- Carries motor, screw and slider of a micro linear servo on its circuit board; 200,000 a year.
- Datum: board top, under the screw axis at mid stroke. x away from motor, y rearward, z up; mm.
- Screw: z 2.7. Journals 1.2 front, 0.82 rear; enters from the front. Its thrust faces at y ±8.24 need 0.18 total float.
- Motor: axis x −4.3, z 2.7. Can 4.0, front at y −7.1, nose 2.5 × 0.55; enters from the rear.
- Slider: body 2.2 wide; shoes 3.0 × 4.8 × 0.6, tops at z 4.17. Travel ±4.5, stopped 0.4 beyond. Shoes press 2.1 N.
- Cover: 0.3 sheet, 3.9 inside, underside z 4.2, tabs folded under the walls.
- Board: 0.6 thick; 0.8 × 2.5 screws from below at x ±1.55, y ±7.2; slots 1.7 × 0.8 at x −6.42, y −5.45 and −1.75.
- 50 °C, 80% humidity.

Two parallel bores, a slideway and a press fit must keep their places, so I make one moulding. PA6 gives enough for the press fit and takes thread-forming screws. It swells, so it is conditioned before the float is set.

The mould parts at the height of the axes, with 0.5° draft both ways, and a slide at each end cores the bores. The channel is open above and below, 14.2 × 2.4 mm inside. Its 0.6 mm end walls carry 0.45 mm bosses, which makes each bearing 1.05 mm long. The shoes' ledges lie in a recess 14.6 mm long: 9 of travel, 4.8 of shoe and 0.4 spare at each end. Its ends are the stops.

The motor's cage is 4.9 mm outside and merges with the channel wall. Its 3.96 mm bore has three flats standing 0.025 mm in; they crush and take up tolerance. Four windows lighten it, and a leg with two tabs stands in the board's slots.

The part in CadQuery (millimetres):

```python
"""Frame. Channel and motor cage in one moulding, parted at the height of the axes.

x = 0 lies midway between the two axes and y = 0 lies 0.6 behind mid stroke: the brief's datum is at x 2.15, y -0.6 here.
"""

import cadquery as cq

MODULE = 0.2
PINION_TEETH = 9
GEAR_TEETH = 34
CENTRES = MODULE * (PINION_TEETH + GEAR_TEETH) / 2
AXIS_H = 2.7
SCREW_X, MOTOR_X = CENTRES / 2, -CENTRES / 2
CAGE_GRIP = 0.04
CRUSH = 0.025  # three flats stand so far into the cage's bore, and take up its tolerance
DRAFT = 0.5
CHANNEL_Y, ROOM_L, ROOM_W, ROOM_R = -0.6, 14.2, 2.4, 0.3
SIDE_WALL, END_WALL, WALL_H = 0.75, 0.6, 4.2
CHANNEL_L, CHANNEL_W = ROOM_L + 2 * END_WALL, ROOM_W + 2 * SIDE_WALL
FRONT_Y, REAR_Y = CHANNEL_Y - CHANNEL_L / 2, CHANNEL_Y + CHANNEL_L / 2
POST_L, POST_W, POST_PROUD, POST_R, POST_END_R = 1.05, 0.6, 0.25, 0.25, 0.4
BOSS_L, BOSS_R, REAR_BOSS_D, FRONT_BOSS_D = 0.45, 0.1, 2.6, 2.3
FOOT_W, FOOT_H, FOOT_R = 1.2, 1.8, 0.4
FIXING_X = 3.1
FIXING_Y = 14.4
FIXING_BOSS_D, FRONT_FOOT_L = 1.56, 0.3  # bosses round the board's screws, and how far the front feet stand out
PILOT_D, PILOT_DEPTH, PILOT_TIP_D, PILOT_TIP_L = 0.6, 1.4, 0.25, 1.05  # the pilots taper like the screws' points
RUNNING_PLAY, NOSE_PLAY, LEAD_IN, JOURNAL_LEAD_IN = 0.04, 0.1, 0.1, 0.07
CAGE_D, CAGE_REAR_Y, CAGE_FRONT_R, HOOP_R = 4.9, -0.2, 0.4, 0.15
WINDOWS = ((-3.3, -1.2), (-6.7, -4.3))
RIB_W, SILL_H, WEB_H = 0.9, 3.75, 1.5
LEG_Y, LEG_L, LEG_T = -4.2, 5.0, 0.6
TAB_L, TAB_DEPTH = 1.3, 0.5
COVER_T, BEND_R = 0.3, 0.3
COVER_W, COVER_H = CHANNEL_W + 2 * COVER_T, WALL_H + COVER_T
NOTCH_L = 6.2
FOLD_H = 0.05
THREAD_D = 1.2
JOURNAL_D = 0.82
STROKE = 9.0
OVERTRAVEL = 0.4
SHOE_L, SHOE_SPAN, SHOE_T, SHOE_R, SHOE_PLAY, SHOE_SIDE_PLAY = 4.8, 3.0, 0.6, 0.1, 0.06, 0.1
LEDGE_L, LEDGE_SPAN, LEDGE_H = STROKE + SHOE_L + 2 * OVERTRAVEL, SHOE_SPAN + SHOE_SIDE_PLAY, WALL_H - SHOE_T - SHOE_PLAY
MOTOR_D = 4.0
NOSE_D = 2.5
MOTOR_Y = FRONT_Y + END_WALL
LOW = (True, True, False)
FIXINGS = [(SCREW_X + i * FIXING_X / 2, CHANNEL_Y + j * FIXING_Y / 2) for j in (-1, 1) for i in (-1, 1)]
LEG_X = MOTOR_X - CAGE_D / 2 + LEG_T / 2 + 0.03
TABS = [(LEG_X, LEG_Y + j * (LEG_L - TAB_L) / 2) for j in (-1, 1)]
MOUTHS = [(MOTOR_X, CAGE_REAR_Y, MOTOR_D - CAGE_GRIP, LEAD_IN, -1), (SCREW_X, FRONT_Y - BOSS_L, THREAD_D + RUNNING_PLAY, JOURNAL_LEAD_IN, 1)]


def across(x, y, z=AXIS_H):
    """The x-z plane at y; its normal points to the front, -y."""
    return cq.Workplane("XZ", origin=(x, y, z))


def crush_bore(d):
    """Section of a press-fit bore with three flats, one of them on top."""
    return cq.Sketch().circle(d / 2).regularPolygon(d - 2 * CRUSH, 3, angle=180, mode="i")


def block(x, y, z, width, length, radius, height, taper):
    """Drafted block that starts at z, with a rounded rectangle for its section."""
    section = cq.Sketch().rect(width, length).vertices().fillet(radius)
    return cq.Workplane(origin=(x, y, z)).placeSketch(section).extrude(height, taper=taper)


ends = [CHANNEL_Y + j * (CHANNEL_L - POST_L) / 2 for j in (-1, 1)]

# Channel, open above and below
walls = (
    cq.Sketch()
    .push([(SCREW_X, CHANNEL_Y)])
    .rect(CHANNEL_W, CHANNEL_L)
    .push([(SCREW_X + POST_PROUD / 2, y) for y in ends])
    .rect(COVER_W + POST_PROUD, POST_L)
    .reset()
    .clean()
    .vertices(">X")
    .fillet(POST_END_R)
    .reset()
)
upper = cq.Workplane(origin=(0, 0, AXIS_H)).placeSketch(walls).extrude(COVER_H - AXIS_H, taper=DRAFT)
lower = cq.Workplane(origin=(0, 0, AXIS_H)).placeSketch(walls).extrude(-AXIS_H, taper=DRAFT)
frame = upper.union(lower)
for height in (AXIS_H, -AXIS_H):
    frame = frame.cut(block(SCREW_X, CHANNEL_Y, AXIS_H, ROOM_W, ROOM_L, ROOM_R, height, -DRAFT))

# Ledges for the slider's shoes; their ends are its hard stops
frame = frame.cut(block(SCREW_X, CHANNEL_Y, LEDGE_H, LEDGE_SPAN, LEDGE_L, SHOE_R, COVER_H - LEDGE_H, -DRAFT))

# A boss for a screw in each corner
channel = cq.Workplane(origin=(SCREW_X, CHANNEL_Y, 0))
frame = frame.union(
    cq.Workplane()
    .pushPoints(FIXINGS)
    .circle(FIXING_BOSS_D / 2)
    .extrude(AXIS_H)
    .intersect(channel.box(CHANNEL_W, CHANNEL_L - END_WALL, AXIS_H, centered=LOW, combine=False))
)

# Seat of the cover between the four corner posts
seat = cq.Workplane(origin=(SCREW_X, CHANNEL_Y, WALL_H))
frame = frame.cut(seat.box(COVER_W - 2 * POST_W, CHANNEL_L, COVER_T, centered=LOW, combine=False))
frame = frame.cut(seat.box(COVER_W, CHANNEL_L - 2 * POST_L + 0.04, COVER_T, centered=LOW, combine=False))
wrap = (
    cq.Workplane(origin=(SCREW_X, CHANNEL_Y, FOLD_H + COVER_T))
    .box(CHANNEL_W + 0.02, CHANNEL_L - 2 * POST_L, WALL_H - FOLD_H - COVER_T, centered=LOW)
    .edges("|Y")
    .fillet(BEND_R + 0.05)
)
stand = cq.Workplane(origin=(SCREW_X + CHANNEL_W / 2, CHANNEL_Y, 0)).box(CHANNEL_W, NOTCH_L - 0.2, AXIS_H, centered=LOW)
cage_side = cq.Workplane(origin=(SCREW_X - CHANNEL_W / 2, CAGE_REAR_Y - CHANNEL_L / 2, 0)).box(
    CHANNEL_W, CHANNEL_L, WALL_H, centered=LOW
)
relief = (
    channel.box(COVER_W, CHANNEL_L - 2 * POST_L, WALL_H, centered=LOW, combine=False)
    .cut(wrap)
    .cut(stand)
    .cut(cage_side)
)
frame = frame.cut(relief)
frame = (
    frame.edges(">Z")
    .filter(
        lambda e: e.Center().x < SCREW_X - COVER_W / 2 + 0.1
        or e.Center().x > SCREW_X + COVER_W / 2 + POST_PROUD - POST_END_R
    )
    .fillet(POST_R)
)

# On each end wall a bearing boss, and a foot behind each screw
for y, way, rim, boss_d, foot_l in (
    (REAR_Y, 1, ">Y", REAR_BOSS_D, BOSS_L),
    (FRONT_Y, -1, "<Y", FRONT_BOSS_D, FRONT_FOOT_L),
):
    wall_y = y - way * END_WALL / 2
    boss = (
        across(SCREW_X, wall_y)
        .circle(boss_d / 2)
        .extrude(-way * (BOSS_L + END_WALL / 2))
        .edges(rim)
        .fillet(BOSS_R)
    )
    feet = (
        across(SCREW_X, wall_y, FOOT_H / 2)
        .rarray(FIXING_X, 1, 2, 1)
        .rect(FOOT_W, FOOT_H)
        .extrude(-way * (foot_l + END_WALL / 2))
        .edges("|Y and >Z")
        .fillet(FOOT_R)
    )
    frame = frame.union(boss).union(feet)

# Motor cage, with its web to the channel
barrel = (
    across(MOTOR_X, FRONT_Y)
    .circle(CAGE_D / 2)
    .extrude(FRONT_Y - CAGE_REAR_Y)
    .edges("<Y")
    .fillet(CAGE_FRONT_R)
    .edges(">Y")
    .fillet(HOOP_R)
)
web = cq.Workplane(origin=(MOTOR_X, FRONT_Y, AXIS_H)).box(
    CENTRES - ROOM_W / 2 - SIDE_WALL / 2, CAGE_REAR_Y - FRONT_Y, 2 * WEB_H, centered=(False, False, True)
)
frame = frame.union(barrel).union(web)
for front, rear in WINDOWS:
    for left, right in (
        (MOTOR_X - CAGE_D / 2, MOTOR_X - RIB_W / 2),
        (MOTOR_X + RIB_W / 2, SCREW_X - CHANNEL_W / 2),
    ):
        frame = frame.cut(
            block((left + right) / 2, (front + rear) / 2, SILL_H, right - left, rear - front, HOOP_R, CAGE_D / 2, -DRAFT)
        )

# Leg, with two tabs that stand in slots of the board
frame = frame.union(block(LEG_X, LEG_Y, AXIS_H, LEG_T, LEG_L, 0.2, -AXIS_H, DRAFT))
for x, y in TABS:
    frame = frame.union(block(x, y, TAB_DEPTH, LEG_T - 0.06, TAB_L - 0.06, 0.2, -2 * TAB_DEPTH, 1))

# Bores of motor and screw
frame = frame.cut(
    across(MOTOR_X, MOTOR_Y).placeSketch(crush_bore(MOTOR_D - CAGE_GRIP)).extrude(MOTOR_Y - CAGE_REAR_Y)
)
frame = frame.cut(across(MOTOR_X, MOTOR_Y).circle((NOSE_D + NOSE_PLAY) / 2).extrude(END_WALL))
frame = frame.cut(across(SCREW_X, CHANNEL_Y).circle((THREAD_D + RUNNING_PLAY) / 2).extrude(CHANNEL_L))
frame = frame.cut(across(SCREW_X, CHANNEL_Y).circle((JOURNAL_D + RUNNING_PLAY) / 2).extrude(-CHANNEL_L))
for x, y, d, lead_in, way in MOUTHS:
    frame = frame.cut(
        cq.Workplane(
            obj=cq.Solid.makeCone(d / 2 + lead_in, d / 2, lead_in, cq.Vector(x, y, AXIS_H), cq.Vector(0, way, 0))
        )
    )
pilot = (
    cq.Workplane("XZ")
    .polyline(
        [
            (0, 0),
            (PILOT_D / 2, 0),
            (PILOT_D / 2, PILOT_DEPTH),
            (PILOT_TIP_D / 2, PILOT_DEPTH + PILOT_TIP_L),
            (0, PILOT_DEPTH + PILOT_TIP_L),
        ]
    )
    .close()
    .revolve(360, (0, 0, 0), (0, 1, 0))
)
for x, y in FIXINGS:
    frame = frame.cut(pilot.translate((x, y, 0)))

result = frame
```
